Eight battery packs, each 66 mm wide, 370 mm long, 78 mm high and 4.1 kg, lie side by side at 71 mm pitch under a hoverbike's seat, and this tray carries them through 3 g landings on two foam strips 10 mm thick, centred 160 mm before and behind the packs' middle. It is held to two 30 mm wide crossbars by M6 threads 402 mm apart, with the bars' centres 55 mm ahead of the packs' middle and 110 mm behind it, and fits between seat pillars whose inner faces are 588 mm apart. Plugs enter the packs' rear ends from 28 mm above their undersides, cooling air must rise between the packs, and any gas must escape downward or sideways; two trays a year.

The floor overhangs the front crossbar, so I size it there and at the slots just behind. Half the packs' weight at 3 g is 483 N, at 90 mm from the bar's edge. The flat 2 mm floor alone would see 115 MPa there. The slots are worse: they leave 317 mm of the floor's 569 mm width, and where they reach full width the bending has only fallen from 43 to 36 N m, which makes about 172 MPa. Against a yield near 190 MPa for 5052-H32 the flat floor alone holds with little to spare, and the folded side walls help further.

The tray is laser-cut with four bends, 577 × 386 mm outside, which leaves 5.5 mm to each pillar. The walls are 36 mm high: they hold the packs' feet, stay 4 mm below the plugs and leave the sides open for gas. Seven slots of 125 × 36 mm lie under the gaps between packs. They end 5 mm short of each crossbar, so none is blocked. The fixing holes are 7.5 mm, for the welded frame's scatter. The corners stay open, and the tray is painted.

The model, in CadQuery:

```python
"""Seat tray. Low walls and a slotted floor: air passes between the packs, and a pack's gas leaves below and to the sides"""

import math
import cadquery as cq

SIDES = (1, -1)
SHEET, BEND_R = 2, 2
PACKS = 8
PACK_W = 66
PACK_GAP = 5
SEAT_BOX_Y, SEAT_BOX_W, SEAT_BOX_D, SEAT_BOX_H = 375, 577, 386, 36
AIR_SLOT, AIR_SLOT_Y = (125, 36), -27.5  # in the tray's floor, under each gap between two packs
FIX_X = 201
CORNER_GAP = 1
FIX_HOLE = 7.5
BEARER_Y = [430, 265]


def sin(angle):
    return math.sin(math.radians(angle))


def cos(angle):
    return math.cos(math.radians(angle))


def flange(plane, side, start, height, half_length, t=SHEET, r=BEND_R):
    """Flange that leaves a flat sheet at start, on the given side: a bend up, then a leg to the height."""
    fold = r + t
    return (
        cq.Workplane(plane)
        .moveTo(side * start, 0)
        .threePointArc((side * (start + fold * sin(45)), fold - fold * cos(45)), (side * (start + fold), fold))
        .lineTo(side * (start + fold), height)
        .lineTo(side * (start + r), height)
        .lineTo(side * (start + r), fold)
        .threePointArc((side * (start + r * sin(45)), fold - r * cos(45)), (side * start, t))
        .close()
        .extrude(half_length, both=True)
    )


def tray(width, depth, height, wall_height, fixings):
    fold = BEND_R + SHEET
    flat_w, flat_d = width - 2 * fold, depth - 2 * fold
    part = (
        cq.Workplane("XY")
        .rect(flat_w, flat_d)
        .pushPoints([(s * FIX_X, y) for s in SIDES for y in fixings])
        .circle(FIX_HOLE / 2)
        .extrude(SHEET)
    )
    for s in SIDES:
        part = part.union(flange("XZ", s, flat_w / 2, height, flat_d / 2 - CORNER_GAP))
        part = part.union(flange("YZ", s, flat_d / 2, wall_height, flat_w / 2 - CORNER_GAP))
    return part


air_slots = (
    cq.Workplane("XY", origin=(0, AIR_SLOT_Y, 0))
    .rarray(PACK_W + PACK_GAP, 1, PACKS - 1, 1)
    .slot2D(*AIR_SLOT, angle=90)
    .extrude(SHEET)
)

result = tray(SEAT_BOX_W, SEAT_BOX_D, SEAT_BOX_H, SEAT_BOX_H, [y - SEAT_BOX_Y for y in BEARER_Y]).cut(air_slots)
```
